- Shows oil temperature from 20 to 140 °C under a pointer that sweeps 270° clockwise, 80 °C at the top. It is read at a glance from 1 m on a motorcycle.
- Datum: the pointer's axis.
- Housing: a flat-floored cup, 32 mm across.
- Two grooved pins, 0.85 mm, driven through into the floor 4 mm either side of the axis, on the horizontal line. They stop rotation.
- Bearing bush: a 3.58 mm shank passes through the centre; its 4.4 mm head clamps the face.
- Pointer: tip at 14.1 mm radius, 2 mm in front.
- Bezel opening: 33 mm.
- Silicone oil covers 70% of it; up to 140 °C.
- 10,000 a year.

White paint with black marks gives the contrast, and the marks must last in oil. The ticks are therefore engraved and wiped in black, on 0.6 mm aluminium 5052 that is pierced and blanked flat. Each V-groove is 0.25 mm deep, which leaves 0.35 mm of metal.

There are 61 ticks, 4.5° or 2 K apart, all 0.3 mm wide so that one graver cuts them. They start at 14.9 mm radius, so the pointer's tip runs over them. Length tells them apart: 1.5 mm for 2 K, 2.2 mm for every odd 10 K, and 3 mm for every 20 K. The inner half of the 20 K marks is widened to a block by four more strokes, 0.14 mm apart, for reading at a distance.

Ticks alone would not tell the rider which mark is 100 °C. The seven 20 K marks therefore have their figures, 20 to 140, engraved upright with the same graver. Like a digital clock's, they are made of up to seven equal bars, so that one length of stroke cuts them all; the gaps between bars, 0.35 mm at most, hardly show at 1 m. The figures are 3.5 mm high, which is 12 minutes of arc at 1 m, where 2.5 mm would be only 9, and each is at least 0.4 mm inside its mark; "°C" stands in the gap at the bottom.

The rim is 31.7 mm, with 0.15 mm a side in the cup. The 3.8 mm centre hole clears the bush's shank, and two 0.8 mm holes grip the pins.

CAD program (CadQuery, mm):

```python
"""Dial."""

import cadquery as cq

CUP_D = 32
DIAL_D, DIAL_T, DIAL_HOLE = CUP_D - 0.3, 0.6, 3.8
SWEEP = 270
TICKS = 61
SCALE_START, TICK_STEP = 90 + SWEEP / 2, SWEEP / (TICKS - 1)  # clockwise from the 20 C tick
TICK_R, TICK_W, TICK_L, LONG_TICK_L = 14.9, 0.3, 1.5, 2.2
TICK_DEPTH, GRAVER_ANGLE = 0.25, 60  # the graver leaves round ends
BLOCK_L, BLOCK_STEP = 1.5, 0.14  # a block is five strokes, so close that the black fill covers their ridges
SCALE = {  # the ticks of each kind, and their strokes: outer radius, offset sideways, length
    "2 K": ([i for i in range(TICKS) if i % 5], [(TICK_R, 0, TICK_L)]),
    "10 K": (range(5, TICKS, 10), [(TICK_R, 0, LONG_TICK_L)]),
    "20 K": (range(0, TICKS, 10), [(TICK_R, 0, TICK_L + BLOCK_L), *[(TICK_R - TICK_L, n * BLOCK_STEP, BLOCK_L) for n in (-2, -1, 1, 2)]]),
}
BAR_L, FIGURE_STEP = 1.25, 2.3  # the bars of a figure don't touch
BARS = {  # the middle of each bar, and its turn; with the graver's width they make a figure 3.5 high
    "a": (0.8, 3.2, 0), "b": (1.6, 2.4, 90), "c": (1.6, 0.8, 90), "d": (0.8, 0, 0),
    "e": (0, 0.8, 90), "f": (0, 2.4, 90), "g": (0.8, 1.6, 0),
}
FIGURES = {"0": "abcdef", "1": "bc", "2": "abdeg", "4": "bcfg", "6": "acdefg", "8": "abcdefg", "°": "abfg", "C": "adef"}
LABELS = {  # where the last figure of each has its origin
    "20": (-6, -7.95), "40": (-9.05, -1.6), "60": (-6, 4.75), "80": (0.35, 8.15),
    "100": (6.7, 4.75), "120": (9.75, -1.6), "140": (6.7, -7.95), "°C": (0.35, -11.35),
}
PIN_D, PIN_PITCH = 0.8, 8


def stroke(length):
    """One engraved V-groove, from the origin toward -x."""
    return (
        cq.Workplane("XY")
        .center(-length / 2, 0)
        .slot2D(length, TICK_W)
        .extrude(-TICK_DEPTH, taper=GRAVER_ANGLE / 2)
    )


dial = (
    cq.Workplane("XY")
    .circle(DIAL_D / 2)
    .circle(DIAL_HOLE / 2)
    .pushPoints([(-PIN_PITCH / 2, 0), (PIN_PITCH / 2, 0)])
    .circle(PIN_D / 2)
    .extrude(DIAL_T)
)
for ticks, strokes in SCALE.values():
    turns = [cq.Location((0, 0, 0), (0, 0, 1), SCALE_START - i * TICK_STEP) for i in ticks]
    for outer, side, length in strokes:
        groove = stroke(length).translate((outer, side, DIAL_T)).val()
        dial = dial.cut(cq.Workplane("XY").pushPoints(turns).eachpoint(lambda loc: groove.moved(loc)))

places = []
for text, (x, y) in LABELS.items():
    for i, figure in enumerate(reversed(text)):
        for bar in FIGURES[figure]:
            along, up, turn = BARS[bar]
            places.append(cq.Location((x - i * FIGURE_STEP + along, y + up, 0), (0, 0, 1), turn))
bar_groove = stroke(BAR_L).translate((BAR_L / 2, 0, DIAL_T)).val()
dial = dial.cut(cq.Workplane("XY").pushPoints(places).eachpoint(lambda loc: bar_groove.moved(loc)))

result = dial
```
